Fixed part of a drone motor whose outer shell rotates. Datum: the mounting plane at z = 0, on the motor's axis.

- Below: a flat plate, 6 mm thick, and under it four M6 threads on a 44 mm square. The screws go in from above.
- Stator: 96 mm bore, from z = 25 to 57. Its coils reach down to z = 21, outside a radius of 51.5 mm.
- Two 6004 bearings (20 × 42 × 12 mm), their lower faces at z = 8 and z = 40.
- A 25 mm cap and a screw head turn below the lower bearing, down to z = 0.6.
- The rotating shell has a 135 mm bore and starts at z = 18.
- Loads: 35 N m of torque, 530 N of thrust, and 58 N m of shaft bending that reverses every turn.
- The stator sheds its heat to moving air; dust is normal.
- 480 a year.

Stator and rotor need a common axis, so this is a turned part: the bearing seats and the stator's seat are all round one axis. 6061-T6 conducts heat well and machines easily.

The bending puts 58 / 0.032 = 1.8 kN on each bearing, only 3.6 MPa on its seat. Both outer rings bear against a 20 mm shoulder of 38 mm bore. The seats are a sliding fit for retaining compound, so the bearings go in without force.

A trough from radius 25 to 45 mm separates the bearing boss from the stator's wall. It saves mass, leaves a 5 mm floor and gives the M6 heads room. Twelve 12 mm windows through the lower wall let cooling air into it.

The stator is bonded over 27 mm of length; 35 N m shears that joint by only 0.1 MPa. Below it the wall is 50 mm in radius, which forms a ledge for the stator and stays 1.5 mm inside the coils.

CAD program (build123d, mm):

```python
"""Motor base."""

from math import acos, cos, hypot, radians, sin, tan
from build123d import *

Z = Vector(0, 0, 1)
BELOW = (Align.CENTER, Align.CENTER, Align.MAX)
CLEAR = {3: 3.4, 4: 4.5, 5: 5.5, 6: 6.6, 8: 9}
motor_screws = [(x, y) for x in (-22, 22) for y in (-22, 22)]
foot_r, foot_t, base_r, base_floor, trough_r, boss_r = 54, 3, 50, 5, 45, 25
stator_bore = 96
stator_z = 25
bearing_d = 42
bearing_w = 12
bearing_z = (8, 40)
base_windows, base_window_d, base_window_z = 12, 12, 12


def seat(at, out=Z):
    """A place on a face, with its z pointing out of the material."""
    return Location(Plane(origin=at, z_dir=out))


def seats(points, z, out=Z):
    return [seat((x, y, z), out) for x, y in points]


def polar(r, angle):
    return r * cos(radians(angle)), r * sin(radians(angle))


def bore(places, d, depth, lead=0):
    with Locations(*places):
        Cylinder(d / 2, depth, align=BELOW, mode=Mode.SUBTRACT)
        if lead:
            Cone(d / 2 - lead, d / 2 + lead, 2 * lead, align=BELOW, mode=Mode.SUBTRACT)


def outline(corners, plane=Plane.XY):
    """A polygon of corners (x, y) or (x, y, radius)."""
    if sum(a[0] * b[1] - a[1] * b[0] for a, b in zip(corners, [*corners[1:], corners[0]])) < 0:
        corners = corners[::-1]
    points, arcs = [Vector(c[0], c[1]) for c in corners], []
    for k, (p, corner) in enumerate(zip(points, corners)):
        back, on = (points[k - 1] - p).normalized(), (points[(k + 1) % len(points)] - p).normalized()
        if len(corner) == 2:
            arcs.append([p])
        else:
            half, r = acos(back.dot(on)) / 2, corner[2]
            arcs.append([p + back * r / tan(half), p + (back + on).normalized() * (r / sin(half) - r), p + on * r / tan(half)])
            if k and corner[2:] == corners[k - 1][2:] and (arcs[-1][0] - arcs[-2][-1]).length < 1e-6:
                arcs[-2:] = [[arcs[-2][0], arcs[-1][0], arcs[-1][-1]]]
    edges = []
    for arc, after in zip(arcs, arcs[1:] + arcs[:1]):
        if len(arc) == 3:
            edges.append(Edge.make_three_point_arc(*arc))
        if (after[0] - arc[-1]).length > 1e-6:
            edges.append(Edge.make_line(arc[-1], after[0]))
    with BuildSketch(plane) as sketch:
        add(Face(Wire(edges)))
    return sketch.sketch


def chamfered(profile):
    """A turned profile of corners (r, z) or (r, z, chamfer), as plain points."""
    points = []
    for k, (r, z, *size) in enumerate(profile):
        for other in (profile[k - 1], profile[(k + 1) % len(profile)]) if size else ():
            share = size[0] / hypot(other[0] - r, other[1] - z)
            points.append((r + (other[0] - r) * share, z + (other[1] - z) * share))
        if not size:
            points.append((r, z))
    return points


def turned(profile):
    with BuildPart() as part:
        revolve(outline(chamfered(profile), Plane.XZ), Axis.Z)
    return part.part


boss_z = bearing_z[1] + bearing_w
seat_r = (bearing_d + 0.02) / 2
base_profile = [(seat_r, 0, 0.5), (foot_r, 0, 0.5), (foot_r, foot_t), (base_r, foot_t), (base_r, stator_z), (stator_bore / 2 - 0.02, stator_z),
                (stator_bore / 2 - 0.02, boss_z, 0.6), (seat_r, boss_z, 0.5), (seat_r, bearing_z[1]), (bearing_d / 2 - 2, bearing_z[1]),
                (bearing_d / 2 - 2, bearing_z[0] + bearing_w), (seat_r, bearing_z[0] + bearing_w)]
window_seats = [seat((*polar(base_r, a), base_window_z), (*polar(1, a), 0)) for a in range(15, 360, 360 // base_windows)]

with BuildPart() as part:
    add(turned(base_profile))
    with BuildSketch(Plane.XY.offset(base_floor)):
        Circle(trough_r)
        Circle(boss_r, mode=Mode.SUBTRACT)
    extrude(amount=boss_z, mode=Mode.SUBTRACT)
    bore(seats(motor_screws, base_floor), CLEAR[6], base_floor)
    bore(window_seats, base_window_d, base_r - trough_r + 2)

result = part.part
```
